We need the housing for the rover's camera head. Zero is the middle of the tilt axis; x is across, y backwards, z up.

Two metal lugs carry it. Each is 28 mm wide and 28 mm high, reaches from x = ±74 in to ±63.5 and has its top at z = 13, with M3 threads in the top at x = ±67, y = ±9. They are already on the mast when the head goes on, from above. The mast's arms have their inner faces at x = ±75. The cameras' cable, 3.5 mm thick, comes in along the tilt axis through the lug at −x.

Three lenses, 32 mm across, look forward through a face at y = −28, centred at (−45, 7), (0, 10) and (45, 7) in x and z. Their carrier sits behind the face and a trim plate in front, with shared M3 screws at x = ±24, z = 28 and −12. The cameras end at y = 26. A lid closes the top from z = 35, with M3 screws at (±44, 41) and (±36, 85).

High sun must not strike the lenses from above. Dusty; two a year.

This is a thin, faceted box with seats inside and out, and only two are made a year. Laser-sintered PA12 gives it in one piece without a mould, with 2.5 mm walls, 3 mm at the face and 5 mm at the back, where a recess leaves 2 mm.

The shell is 146 mm wide, so it passes between the mast's arms with 2 mm on each side. Slots open downwards let it drop over the lugs. Above each slot is a saddle 5 mm thick that rests on the lug's top and takes its two screws from above, so the weight bears on the saddles and the screws only clamp.

Against the sun, the top runs on past the face as a brow 30 mm deep, and the front slants back to the chin. The face has three 33 mm openings and four clearance holes for the carrier. The top is open above z = 35, so the cameras go in and their cable is reached from there. Four bosses take heat-set inserts, which outlast threads in nylon when the lid comes off often.

Bare, the shell would let dust in: each opening leaves 0.5 mm round its lens, and each slot about 1 mm under its lug and 0.15 mm at either side. So each lens wears a soft foam ring, 5 mm thick, 30 mm inside and 40 mm outside so that it grips, which is pushed against the back of the face once the cameras are in. Stiff grease, wiped on the lugs' sides and all four corners before the head goes on, fills the narrow gaps there. Once the head is on, the flat of each lug's underside is wiped free of grease, and a soft foam strip, 30 × 10 mm and 4 mm thick, is pressed into each slot from below, tight against the slot's edges, and stuck to that flat.

The part in CadQuery (millimetres):

```python
"""Head shell, drawn from the rover's zero: the tilt axis, the brief's zero, lies at y = TILT_Y, z = TILT_Z."""

import cadquery as cq

TILT_Y = -353
TILT_Z = 632
PRINT_GAP = 0.3
CLEAR = {2.5: 2.9, 3: 3.4, 4: 4.5, 5: 5.5}
INSERT_L = 5
SHELL = 2.5
HORN_L = 2
EAR_X = 75
HEAD_X = EAR_X - HORN_L
HEAD = [(52, 678), (HEAD_X, 668), (HEAD_X, 617), (45, 606)]
HEAD_BACK = [(42, 678), (54, 668), (54, 624), (38, 616)]
BROW, CHIN, WAIST_Y, BACK_Y, FACE_Y, HEAD_SEAM_Z = (-411, 678), (-383, 606), -324, -255, -381, 667
VISOR = [(44, 673), (69, 661), (69, 620), (44, 610)]
LENS_D = 32
LENSES = [(-45, 639), (0, 642), (45, 639)]
FACE_SCREWS = [(24, 660), (24, 620)]
LID_SCREWS = [(44, -312), (36, -268)]
HEAD_LUG = (28, 28, 9.5)
LUG_TOP = 13
LUG_SCREW = (9, -6)
SADDLE_T = 5


def both(half):
    """A whole outline from its +x half."""
    return [*half, *((-x, *rest) for x, *rest in reversed(half) if x)]


def pairs(half):
    return [(s * x, z) for x, z in half for s in (-1, 1)]


def across(y):
    """The plane at y with the product's x and z as its axes; it faces forward."""
    return cq.Workplane("XZ", origin=(0, y, 0))


def inset(points, by):
    """A convex outline with each side moved inward."""
    ring, out = [cq.Vector(*p) for p in points], []
    middle = sum(ring, cq.Vector()) * (1 / len(ring))
    for a, b, c in zip(ring[-1:] + ring, ring, ring[1:] + ring[:1]):
        normals = [cq.Vector(-d.y, d.x).normalized() for d in (b - a, c - b)]
        m, n = [v if v.dot(middle - b) > 0 else v * -1 for v in normals]
        p = b + (m + n) * (by / (1 + m.dot(n)))
        out.append((p.x, p.y))
    return out


def loft(stations, ruled=False):
    """A solid through outlines in x and z, each at its own y."""
    wires = [cq.Wire.makePolygon([cq.Vector(x, y, z) for x, z in points], close=True) for points, y in stations]
    return cq.Workplane(obj=cq.Solid.makeLoft(wires, ruled))


def make_head_form(wall=0):
    """The head's outer form, or with a wall the room inside it."""
    stations = [(HEAD, FACE_Y + 3 if wall else BROW[0] - 1), (HEAD, WAIST_Y), (HEAD_BACK, BACK_Y - 2 * wall)]
    return loft([(inset(both(half), wall), y) for half, y in stations], ruled=True)


face_cut = (
    cq.Workplane("YZ")
    .polyline([BROW, CHIN, (CHIN[0], 590), (-430, 590), (-430, 690), (BROW[0], 690)])
    .close()
    .extrude(EAR_X, both=True)
)
lid_room = (
    cq.Workplane("YZ")
    .polyline([(FACE_Y + 3, HEAD_SEAM_Z), (BACK_Y + 1, HEAD_SEAM_Z), (BACK_Y + 1, 690), (FACE_Y + 3, 690)])
    .close()
    .extrude(EAR_X, both=True)
)
back_recess = loft([
    (both([(46, 661), (46, 630), (34, 623)]), BACK_Y),
    (both([(38, 657), (38, 634), (30, 629)]), BACK_Y - 3),
])

shell = (
    make_head_form()
    .cut(face_cut)
    .cut(make_head_form(SHELL))
    .cut(lid_room)
    .cut(across(FACE_Y).polyline(both(VISOR)).close().extrude(40))
    .cut(back_recess)
    # a foam ring on the lens closes the gap from behind
    .cut(across(FACE_Y).pushPoints(LENSES).circle((LENS_D + 1) / 2).extrude(-4))
    .cut(across(FACE_Y).pushPoints(pairs(FACE_SCREWS)).circle(CLEAR[3] / 2).extrude(-4))
)

wide, high, thick = HEAD_LUG
lug_z = TILT_Z + LUG_TOP
for s in (-1, 1):  # a slot for each lug, closed with foam from below, and the saddle that rests on the lug
    saddle = cq.Workplane(origin=(s * (HEAD_X - thick / 2), TILT_Y, lug_z)).box(
        thick, wide + 6, SADDLE_T, centered=(True, True, False)
    )
    slot = cq.Workplane(origin=(s * (HEAD_X - (thick + PRINT_GAP) / 2), TILT_Y, lug_z - high)).box(
        thick + PRINT_GAP, wide + PRINT_GAP, 2 * high
    )
    screws = (
        cq.Workplane(origin=(s * (HEAD_X + LUG_SCREW[1]), TILT_Y, lug_z))
        .pushPoints([(0, -LUG_SCREW[0]), (0, LUG_SCREW[0])])
        .circle(CLEAR[3] / 2)
        .extrude(SADDLE_T)
    )
    shell = shell.union(saddle).cut(slot).cut(screws)

# bosses for the lid
bosses = (
    cq.Workplane(origin=(0, 0, HEAD_SEAM_Z - 10))
    .pushPoints(pairs([(x + 15, y) for x, y in LID_SCREWS]))
    .box(40, 10, 10, centered=(True, True, False))
    .intersect(make_head_form(SHELL / 2))
)
inserts = (
    cq.Workplane(origin=(0, 0, HEAD_SEAM_Z))
    .pushPoints(pairs(LID_SCREWS))
    .circle(4 / 2)
    .extrude(-(INSERT_L + 2.5))
)
shell = shell.union(bosses).cut(inserts)

result = shell
```
